- Seat for one foot of a bolt-on lift, on top of a vehicle's sealed hull.
- Datum: x from the vehicle's centre plane, y from the foot's middle; mm.
- Foot above: 196 x 100 x 20, from x 214 to 410. It has two 17.5 holes at x 232 and 266, both at y 24.
- Its M16 x 40 screws stand on 3 mm washers.
- Below: a 4 mm top sheet that must not be pierced. It is carried by upright plates at x 295 to 300 and 402 to 410.
- The four feet are mirror images, left to right and front to rear. One pad should fit all.
- Load on a pad: 10 kN down, mostly at x 360 to 410, or 2 kN up.
- Rain and mud; the lift comes off for battery changes.
- 120 a year.

The screws need thread, but the hull's sheet must stay whole, so the thread has to be in the pad. Of an M16 x 40 screw, 17 are left below washer and foot. A 20 mm plate takes all of that, about one diameter, and the tip stops 3 short of the sheet.

The pad is as large as the foot, 196 x 100. It therefore lies across both upright plates, and the load passes into them instead of denting the sheet. Against the 2 kN up it is welded to the sheet along its edges, which needs no hole.

S355 is laser-cut with 6 mm corners, tumbled to take off the sharp edges, and tapped M16 right through. Because both holes go through, the pad can be turned over or round, and one shape serves all four mirrored places.

CAD program (CadQuery, mm):

```python
"""Deck pad. The origin is the middle of its underside, 312 from the vehicle's centre plane; x points outward."""

import cadquery as cq

HULL_U = 410
PAD_T = 20
PAD_L = 100
PAD_IN = 214
PAD_HOLES_U = (232, 266)
PAD_HOLE_OFF = 24

PAD_W = HULL_U - PAD_IN
PAD_HOLES = [(u - PAD_IN - PAD_W / 2, PAD_HOLE_OFF) for u in PAD_HOLES_U]

result = (
    cq.Workplane("XY")
    .box(PAD_W, PAD_L, PAD_T, centered=(True, True, False))
    .edges("|Z")
    .fillet(6)
    .faces(">Z")
    .workplane(origin=(0, 0, PAD_T))
    .pushPoints(PAD_HOLES)
    .hole(16)
)
```
